This is the right-hand side plate of the spring drive under the floor of an outdoor 38 kV breaker, in a damp cabinet, 300 a year. In mm rearward/upward from the jack shaft, it carries bearing housings (Ø70 pilot, three M6 on Ø88) at 0/0 and 0/–226, the Ø16 latch shaft at –140/–211, a Ø28 trip bearing at –210.4/–219, the Ø35 spring anchor at 130.6/54, the motor (Ø30 spigot, four M6 60 apart) at 80.5/–302.5, a Ø12 pawl stud at 66.4/–150.6, Ø6 spring posts at 96/–107 and –103.2/–193.1, damper screws M5 at –210/–74.5 and –190/–118.5, M8 tie bars at –154.1/–47.5, –168.8/–155.5, –178.4/–265.2, 140/–56 and 140/–386, and M6 cover screws at –222.4/–285, –222.4/80, –130.9/–170 and –130.9/80. Two openings give access to pins inside while the breaker is open: Ø50 at –73.9/–88.1 to the toggle's, and Ø18 at –128/–122.6 to that of the auxiliary switch's link, which goes in through it. The floor lies 165 up, with M10 bolts at ±80, 45 outboard of the plate's inner face; closing forces jack and cam shafts apart with 3.5 kN.

Shafts, latches and pawl only work if their axes keep their distances, so one plate carries them all. It is laser-cut and bent, and then its seats are bored and reamed in one set-up, which leaves no joint between any two axes.

The load doesn't set the thickness: 3.5 kN across the plate at the cam shaft's bore gives about 3500/((402 – 70 – 28) × 6) = 2 MPa. The 6 mm are there for the seats, and to give the housings' M6 screws a thread as long as their diameter.

The outline, 402 mm wide and reaching 410 mm below the jack shaft, follows the outermost holes, with 15 mm from the front screws' centres to the edge and 24 mm below the lowest tie bar's. At the top, a flange 62 mm wide and 210 mm long is bent outward for the floor's bolts, so the space inside stays free for the drive.

S235 bends and machines easily. It is zinc plated against damp, with the fitted seats masked.

The model, in FreeCAD:

```python
"""Right drive plate."""

import math
import FreeCAD as App
import Part
from FreeCAD import Vector

X, Y, Z = Vector(1, 0, 0), Vector(0, 1, 0), Vector(0, 0, 1)
BOTH = (-1, 1)


def turned(v, angle):
    return App.Rotation(Z, angle).multVec(v)


def polar(radius, angle):
    return turned(Vector(radius, 0, 0), angle)


def heading(way):
    return math.degrees(math.atan2(way.y, way.x))


def knee(a, from_a, b, from_b):
    """Where two links meet, to the right of the line from a to b."""
    span = (b - a).Length
    return a + polar(from_a, heading(b - a) - math.degrees(math.acos((from_a**2 + span**2 - from_b**2) / (2 * from_a * span))))


def spaced(count, pitch):
    return [(k - (count - 1) / 2) * pitch for k in range(count)]


def grid(x_pitch, y_pitch):
    return [Vector(i * x_pitch / 2, j * y_pitch / 2, 0) for i in BOTH for j in BOTH]


def circle(d, count, start):
    return [polar(d / 2, start + k * 360 / count) for k in range(count)]


CLEAR = {4: 4.5, 5: 5.5, 6: 6.6, 8: 9, 10: 11, 12: 13.5, 16: 17.5}
FLOOR_Z = 990
DECK_T = 4
FLOOR_TOP = FLOOR_Z + DECK_T
CHANNEL_H = 70
CHANNEL_BOLT_X = 120
POST_H = 420
POST_Z = FLOOR_TOP + CHANNEL_H
HEAD_Y = 183
HEAD_DOWN = 90
POLE_Z = POST_Z + POST_H + HEAD_DOWN
GUIDE_FLANGE = 5
BOTTLE_Y = 2 * GUIDE_FLANGE - HEAD_Y  # the moving end
STEM_OUT = 96
GAP = 20
EYE_OUT = 29
GUIDE_LINK = 40
STEM_ARM, ROD_ARM = 50, 72
LEVER_SWING = math.degrees(math.asin(GAP / 2 / STEM_ARM))  # to each side
EYE = Vector(BOTTLE_Y - STEM_OUT - EYE_OUT, POLE_Z, 0)
LINK_END = EYE - X * GUIDE_LINK
PIVOT = LINK_END - polar(STEM_ARM, 90 + LEVER_SWING)
ROD_TOP = PIVOT + polar(ROD_ARM, 180 + LEVER_SWING)
ROD_Y = ROD_TOP.x
PHASE_ARM, TOGGLE_ARM, TOGGLE_LEAD, JACK_SWING = 100, 115, 40, 20
JACK_OPEN = 180 + JACK_SWING / 2
JACK = Vector(ROD_Y - polar(PHASE_ARM, JACK_OPEN).x, 825, 0)
JACK_D = 35
LATCH_SPAN = 46
RESET_SPAN = 76
PADDLE_SPRING = (10, 0.8, 26, 36, 8)
CAM = JACK - Y * 226
ROLLER_R = 16
MAIN_LINK, BANANA, HATCHET_ARM, HATCHET_SET, HATCHET_R, HATCHET_HEAD = 110, 174, 60, 258, 70, 55
HATCHET = CAM + Vector(-140, 15, 0)
HATCHET_PIN = HATCHET + polar(HATCHET_ARM, HATCHET_SET)
TOGGLE_TOP = JACK + polar(TOGGLE_ARM, JACK_OPEN + TOGGLE_LEAD)
ROLLER_CLOSED = knee(HATCHET_PIN, BANANA, JACK + polar(TOGGLE_ARM, JACK_OPEN + TOGGLE_LEAD - JACK_SWING), MAIN_LINK)
ROLLER_REACH = ROLLER_R + 0.1  # with the play of its needles and pins
CAM_RIM = (ROLLER_CLOSED - CAM).Length - ROLLER_REACH
ROLLER_TRIPPED = knee(CAM, CAM_RIM + ROLLER_REACH, TOGGLE_TOP, MAIN_LINK)
HATCHET_SWING = (heading(knee(HATCHET, HATCHET_ARM, ROLLER_TRIPPED, BANANA) - HATCHET) - HATCHET_SET) % 360
FRAME_X, FRAME_T, FRAME_R, FRAME_FLANGE, FRAME_BOLTS = 75, 6, 8, 62, spaced(2, 160)
HOUSING_PILOT = 70
HOUSING_SCREWS = circle(88, 3, 90)
LATCH_SHAFT = 16
PADDLE_FLAT = 5
PADDLE_T = 3
TRIP_BEARING = (15, 28, 7)  # 6902
TRIP = HATCHET + Vector(-HATCHET_R - 0.4, -LATCH_SHAFT / 2, 0)
PUSH_Y = TRIP.x - PADDLE_FLAT - PADDLE_T  # where the plungers' tips rest
FRONT_Y = PUSH_Y - PADDLE_SPRING[2]
FRONT_Z = 365
FRONT_SCREWS = [Vector(FRONT_Y + 22, z, 0) for z in (540, 905)]
PIVOT_D = 12
TEETH = 30
TOOTH_PITCH = 360 / TEETH
ROCKER_STROKE = 15.5
OVERRUN = (ROCKER_STROKE - TOOTH_PITCH) / 2  # each pawl passes its tooth by so much before it takes the load
DRIVE_PAWL, PAWL_PIVOT, PAWL_POST = 289, Vector(79, -62, 0), Vector(1, -24, 0)  # the pivot for a tip at angle 0, and the post from the pivot
HOLDING_PAWL, PAWL_LIFT = DRIVE_PAWL + ROCKER_STROKE - OVERRUN + 12 * TOOTH_PITCH, 3.85
PAWL_PIVOTS, PAWL_TURNS = [CAM + turned(PAWL_PIVOT, angle) for angle in (DRIVE_PAWL, HOLDING_PAWL)], (DRIVE_PAWL, HOLDING_PAWL - PAWL_LIFT)
POST_D = 6
PAWL_POSTS = [pivot + turned(PAWL_POST, angle) for pivot, angle in zip(PAWL_PIVOTS, PAWL_TURNS)]
PAWL_ANCHORS = [post + polar(LATCH_SPAN, angle) for post, angle in zip(PAWL_POSTS, PAWL_TURNS)]
ROCKER_TANG = 205
ROCKER_TAIL = 330
ROCKER_W = 24
ECCENTRIC_R = 28
THROW = 14
MOTOR_SCREWS = 60
MOTOR = CAM + polar(108, ROCKER_TAIL) + polar(ROCKER_W / 2 + ECCENTRIC_R - THROW, ROCKER_TAIL - 90)
ROCKER_POST = CAM + polar(60, ROCKER_TANG)
ROCKER_ANCHOR = ROCKER_POST + polar(RESET_SPAN, 130)
SPRING_WAY = 65
ANCHOR = CAM + polar(309, SPRING_WAY)
ARM_W = 24
TIE_BAR_D = 16
TIE_BARS = [
    JACK + polar(160, JACK_OPEN) + polar((ARM_W + TIE_BAR_D) / 2, JACK_OPEN + 90),  # the open stop
    HATCHET + polar(62, 180 - HATCHET_HEAD) + polar(TIE_BAR_D / 2 + 0.3, 90 - HATCHET_HEAD),  # the trip latch's two stops
    HATCHET + polar(66, 180 + HATCHET_SWING) + polar(TIE_BAR_D / 2, 270 + HATCHET_SWING),
    CAM + Vector(140, 170, 0),
    CAM + Vector(140, -160, 0),
]
TAPPET_Y = JACK.x - 200
TAPPET_D = 10
TAPPET_SCREWS = (22, 66)
TAPPET_SIDE = 10
TAPPET = Vector(TAPPET_Y, JACK.y + (TAPPET_Y - JACK.x) * math.tan(math.radians(JACK_OPEN)) + (ARM_W + TAPPET_D) / 2 / math.cos(math.radians(JACK_OPEN)), 0)  # the middle of a round tip under the arm
TAPPET_HOLES = [TAPPET + Vector(s * TAPPET_SIDE, -z, 0) for s, z in zip(BOTH, TAPPET_SCREWS)]
BLOCK_ARM = 130
BLOCK_EYE = JACK + polar(BLOCK_ARM, JACK_OPEN)
AUX_LINK = 100
AUX_PIN = BLOCK_EYE - Y * AUX_LINK
COVER_Y = -415
COVER_SCREWS = [Vector(COVER_Y - 16, z, 0) for z in (655, 905)]


def drill(shape, d, points, along=Z):
    """Holes through all."""
    reach = 100
    return shape.cut([Part.makeCylinder(d / 2, 2 * reach, point - along * reach, along) for point in points])


def hanging_plate(lower_edge, shafts):
    """A plate about the jack shaft, with a flange toward +z that bolts under the floor."""
    top, half = FLOOR_Z - JACK.y, FRAME_BOLTS[1] + 25
    shoulder = top - FRAME_T - FRAME_R

    corners = [Vector(x, y, 0) for x, y in [(half, shoulder), (-half, shoulder), *lower_edge]]
    plate = Part.Face(Part.makePolygon(corners + corners[:1])).extrude(Z * FRAME_T)
    plate = plate.makeFillet(10, [e for e in plate.Edges if e.BoundBox.ZLength > FRAME_T / 2 and e.CenterOfMass.y < shoulder - 1])

    section = [(shoulder - 10, 0), (top, 0), (top, FRAME_FLANGE), (top - FRAME_T, FRAME_FLANGE), (top - FRAME_T, FRAME_T), (shoulder - 10, FRAME_T)]
    corners = [Vector(-half, y, z) for y, z in section]
    flange = Part.Face(Part.makePolygon(corners + corners[:1])).extrude(X * (2 * half))
    for y, z, radius in [(top, 0, FRAME_R + FRAME_T), (top - FRAME_T, FRAME_T, FRAME_R)]:
        bend = Vector(0, y, z)
        flange = flange.makeFillet(radius, [e for e in flange.Edges if (e.CenterOfMass - bend).Length < 0.01])

    shape = plate.fuse(flange).removeSplitter()
    shape = drill(shape, CLEAR[10], [Vector(u, top, CHANNEL_BOLT_X - FRAME_X) for u in FRAME_BOLTS], Y)
    shape = drill(shape, HOUSING_PILOT, shafts)
    return drill(shape, 6, [shaft + p for shaft in shafts for p in HOUSING_SCREWS])


front, low = FRONT_Y + 7 - JACK.x, FRONT_Z + 50 - JACK.y
piece = hanging_plate([(front, 110), (front, low), (165, low), (165, 90)], [Vector(), CAM - JACK])
for d, points in [
    (CLEAR[8], TIE_BARS),
    (LATCH_SHAFT, [HATCHET]),
    (TRIP_BEARING[1], [TRIP]),
    (JACK_D, [ANCHOR]),
    (6, FRONT_SCREWS + COVER_SCREWS),
    (50, [TOGGLE_TOP]),
    (30, [MOTOR]),
    (CLEAR[6], [MOTOR + p for p in grid(MOTOR_SCREWS, MOTOR_SCREWS)]),
    (PIVOT_D, PAWL_PIVOTS[1:]),
    (POST_D, [PAWL_ANCHORS[1], ROCKER_ANCHOR]),
    (CLEAR[5], TAPPET_HOLES),
    (18, [AUX_PIN]),
]:
    piece = drill(piece, d, [point - JACK for point in points])

result = piece
Part.show(result)
```
